- A drone's camera gimbal hangs from this piece, which itself hangs from a roof on soft dampers.
- Datum: yaw axis at this piece's underside, x across, y aft, z up.
- Yaw motor below: 22 across, three M1.6 threads on an 11 circle, the first aft; leads come up its middle.
- Dampers: necks 4 across and 1.4 long, at (±19.3, -10) and (±19.3, 14).
- Catch pins: 4.8 across, at (±18.4, 2). They must not touch in flight; the gimbal floats by about 1. Their heads, 5 across and 10 fore and aft, hang 1.5 below this piece and must catch it if a damper lets go.
- Circuit board above: underside at z 4.7, M1.6 screws at (0, -10.5) and (0, 34.5).
- Turning arm below: rim at radius 11.5 to 12.8, top at z -0.5, sunk to z -1.9 over 224° centred aft. It must stop at ±100°.
- Room: x ±24.3, aft to y 44, roof at z 9.
- Load: 190 g, plus landing shocks. Outdoors.
- 3,000 a year.

This is a thin plate with two tapped posts and a stop, so it is die-cast in aluminium. Its screw holes are drilled and tapped afterwards in one jig. Metal holds M1.6 threads without inserts.

The plate is 1.4 mm thick to suit the damper necks. It is 46.2 mm wide across the dampers, then narrows to a tail that carries the aft board post. The posts widen toward the plate for draft and lift the board to z 4.7. The stop's sides, the plate's edge and the cast holes have 2° of draft too, about 0.05 mm a side, because square ones would drag in the die. The die parts at the plate's underside. The holes have their stated sizes there and widen upward by 0.1 mm.

The yaw stop is a lug under the plate, centred aft. It narrows downward, and is 24° wide at the top of the rim, where the two meet first. In a 224° track that leaves (224 - 24) / 2 = 100° each way. It hangs 1.5 mm down, so it reaches 1 mm below the rim's top and clears the track's floor by 0.4 mm.

The catch pins pass through 6.8 mm holes, with 1 mm free all round. Their 10 mm heads overlap the holes by (10 - 6.8) / 2 = 1.6 mm at each end. A 6.4 mm hole on the axis lets the motor's leads through.

The part in CadQuery (millimetres):

```python
"""Gimbal plate, drawn where it sits in the drone: the brief's datum is at (0, -106, 91.3) here, and the axes run the same way."""

import math
import cadquery as cq

UP = (0, 0, 1)
DOWN = (0, 0, -1)
CAST_DRAFT = 2
YAW_Y = -106
PLATE_Z = 91.3
DAMPERS = [(19.3, -116), (-19.3, -116), (19.3, -92), (-19.3, -92)]
CATCH_AT = (18.4, -104)
CATCH_HOLE = 6.8
BIG_MOTOR = (22, 8)
GIMBAL_PCD = 11
MOTOR_WEB = 1.4
YAW_LUG = (12, 1.4)
ARM_RIM_Z = PLATE_Z - 0.5  # the top of the turning arm's rim, which meets the yaw stop
CUP_D = 25.6
GIMBAL_BOARD_Y, GIMBAL_BOARD_Z, GIMBAL_BOARD_SIZE, GIMBAL_BOARD_HOLES = -94, 96, (29, 52), [(0, 22.5), (0, -22.5)]


def tan(degrees):
    return math.tan(math.radians(degrees))


def polar(r, degrees):
    return r * math.cos(math.radians(degrees)), r * math.sin(math.radians(degrees))


def circle_of(count, r, start=0):
    return [polar(r, start + 360 * k / count) for k in range(count)]


def both(half):
    """A whole outline from its half on +x."""
    return [*half, *((-x, y) for x, y in reversed(half))]


def neighbours(points):
    return zip(points[-1:] + points[:-1], points, points[1:] + points[:1])


def inset(points, by):
    """The outline moved inward."""
    turn = math.copysign(1, sum(a[0] * b[1] - b[0] * a[1] for a, b, _ in neighbours(points)))
    moved = []
    for a, b, c in neighbours(points):
        u, v = (cq.Vector(p[1] - q[1], q[0] - p[0], 0).normalized() * turn for p, q in ((a, b), (b, c)))
        step = (u + v) * (by / (1 + u.dot(v)))
        moved.append((b[0] + step.x, b[1] + step.y))
    return moved


def outline(points, z, r):
    """A closed outline at z, with corners of radius r."""
    wire = cq.Wire.makePolygon([cq.Vector(x, y, z) for x, y in points], close=True)
    return wire.fillet2D(r, wire.Vertices())


def slab(points, z0, z1, draft, r):
    """The outline at z0, extruded to z1; it narrows by the draft on the way."""
    top = inset(points, abs(z1 - z0) * tan(draft))
    return cq.Solid.makeLoft([outline(points, z0, r), outline(top, z1, r)], True)


def peg(at, way, d, length, draft):
    """A round peg or hole, d across at its start; it narrows by the draft, or widens by a negative one."""
    return cq.Solid.makeCone(d / 2, d / 2 - length * tan(draft), length, cq.Vector(*at), cq.Vector(*way))


def stop_section(z):
    """The yaw stop's outline at z. It narrows downward by the draft, and has its nominal size at the top of the arm's rim."""
    by = (ARM_RIM_Z - z) * tan(CAST_DRAFT)
    r0, r1 = BIG_MOTOR[0] / 2 + 0.4 + by, CUP_D / 2 + 1.2 - by
    half = YAW_LUG[0] - math.degrees(by / r0)
    return (
        cq.Workplane("XY", origin=(0, YAW_Y, z))
        .moveTo(*polar(r1, 90 - half))
        .threePointArc(polar(r1, 90), polar(r1, 90 + half))
        .lineTo(*polar(r0, 90 + half))
        .threePointArc(polar(r0, 90), polar(r0, 90 - half))
        .close()
        .val()
    )


GIMBAL_HOLES = circle_of(3, GIMBAL_PCD / 2, 90)  # the yaw motor's M1.6 threads, measured from its axis
FINE_CLEAR = 1.8
STATOR_WAY = 6.4

(x, front), (_, rear), length = DAMPERS[0], DAMPERS[2], GIMBAL_BOARD_SIZE[1] / 2

# the die parts at the underside: the stop draws downward, all else upward
plate = cq.Workplane(
    obj=slab(
        both([(x + 3.8, front - 4.2), (x + 3.8, rear + 3.8), (9, rear + 8), (5, GIMBAL_BOARD_Y + length)]),
        PLATE_Z, PLATE_Z + MOTOR_WEB, CAST_DRAFT, 3,
    )
)
yaw_stop = cq.Solid.makeLoft([stop_section(z) for z in (PLATE_Z, PLATE_Z - YAW_LUG[1] - 0.1)], True)
plate = plate.union(cq.Workplane(obj=yaw_stop))

for x, y in GIMBAL_BOARD_HOLES:
    post = peg((x, GIMBAL_BOARD_Y + y, GIMBAL_BOARD_Z), DOWN, 4.4, GIMBAL_BOARD_Z - PLATE_Z - 1, -CAST_DRAFT)
    plate = plate.union(cq.Workplane(obj=post))

openings = [(x, y, 4) for x, y in DAMPERS]
openings += [(0, YAW_Y, STATOR_WAY)]
openings += [(side * CATCH_AT[0], CATCH_AT[1], CATCH_HOLE) for side in (1, -1)]
for x, y, d in openings:
    plate = plate.cut(cq.Workplane(obj=peg((x, y, PLATE_Z), UP, d, 2, -CAST_DRAFT)))

# the drilled holes: the motor's screws, and the board's threads
plate = plate.cut(
    cq.Workplane("XY", origin=(0, YAW_Y, PLATE_Z))
    .pushPoints(GIMBAL_HOLES)
    .circle(FINE_CLEAR / 2)
    .extrude(MOTOR_WEB + 0.8, both=True)
)
plate = plate.cut(
    cq.Workplane("XY", origin=(0, GIMBAL_BOARD_Y, PLATE_Z))
    .pushPoints(GIMBAL_BOARD_HOLES)
    .circle(1.6 / 2)
    .extrude(GIMBAL_BOARD_Z - PLATE_Z + 0.8, both=True)
)

result = plate
```
